Six of these hold the plastic shell of a warehouse robot to its chassis; 2,400 are needed a year.

Datum: the centre of an M6 thread in a level chassis pad, at the pad's face.

- The shell's inner wall faces the pad. At 44 mm above the datum it is 40 mm away, and it leans 3.5°, further out toward the floor.
- At that height an M6 screw comes through the 4 mm shell wall from outside, square to it. Nobody can reach behind the wall to hold a nut.
- The shell is lowered from above, after the brackets are in place.
- The shell and its fittings weigh 7 kg, shared by the six. The robot stops at up to 2.4 m/s².
- Dry indoor air.

The load is small: 7 × 9.81 / 6 = 11 N, at 40 mm from the foot screw. A laser-cut and bent angle of 2 mm galvanised steel is enough, and needs no coating. Across the 6.6 mm foot hole, 29.4 mm of a 36 mm width remain, so the stress is 11 × 40 / (29.4 × 2² / 6) = about 22 MPa.

The upright is bent 3.5° past square, so that it lies flat on the shell's wall and the screw does not pull the plastic out of shape. The same lean lets the shell slide down over it.

An 8.7 mm hole at 44 mm takes an M6 clinch nut. The nut stays in the bracket, and the shell can be screwed on from outside alone. The upright ends at 60 mm, which leaves metal above the nut. The foot runs 12 mm past its screw, for a full seat under the head.

CAD program (CadQuery, mm):

```python
"""Shell bracket. Stands on the chassis, and the shell's side wall is screwed to its clinch nut; the origin is under the screw in its foot"""

import math
import cadquery as cq

WIDTH = 608
DECK = 280
LEAN = 3.5  # the walls lean out toward the floor
SLOPE = math.tan(math.radians(LEAN))
WALL = 4
SHELL_FEET = [(side * 266, y) for side in (1, -1) for y in (-355, 150, 205)]
SHELL_SCREW_Z = 186
FLOOR_TOP = 140
PAD = 2
SEAT = FLOOR_TOP + PAD
SHEET = 2
CLEAR = {3: 3.4, 4: 4.5, 5: 5.5, 6: 6.6, 8: 9, 12: 12.5}  # ISO 273 medium, but closer for M12


def on_flank(z):
    """The x of the flank's skin at a height above the foot."""
    return WIDTH / 2 + (DECK - SEAT - z) * SLOPE - SHELL_FEET[0][0]


def wall(z):
    """The x of the mid-line of the bracket's wall at a height above the foot."""
    return on_flank(z) - WALL - SHEET / 2


height, width = 60, 36
out, up = math.cos(math.radians(LEAN)), math.sin(math.radians(LEAN))  # square to the wall
half = SHEET / 2
inner_corner = (wall(SHEET) - half / out, SHEET)
section = [
    (-12, 0),
    (wall(0) + half / out, 0),
    (wall(height) + half * out, height + half * up),
    (wall(height) - half * out, height - half * up),
    inner_corner,
    (-12, SHEET),
]

bracket = cq.Workplane("XZ").polyline(section).close().extrude(width / 2, both=True)

# the inner radius of the bend is one thickness
bracket = (
    bracket.edges("|Y")
    .edges(cq.selectors.NearestToPointSelector((inner_corner[0], 0, inner_corner[1])))
    .fillet(SHEET)
)
bracket = bracket.edges("|Y").edges(">X").fillet(2 * SHEET)

foot_hole = cq.Workplane("XY").circle(CLEAR[6] / 2).extrude(SHEET)

screw_z = SHELL_SCREW_Z - SEAT
screw = cq.Plane(origin=(on_flank(screw_z), 0, screw_z), xDir=(0, 1, 0), normal=(out, 0, up))
nut_hole = cq.Workplane(screw).circle(8.7 / 2).extrude(-2 * WALL)

result = bracket.cut(foot_hole).cut(nut_hole)
```
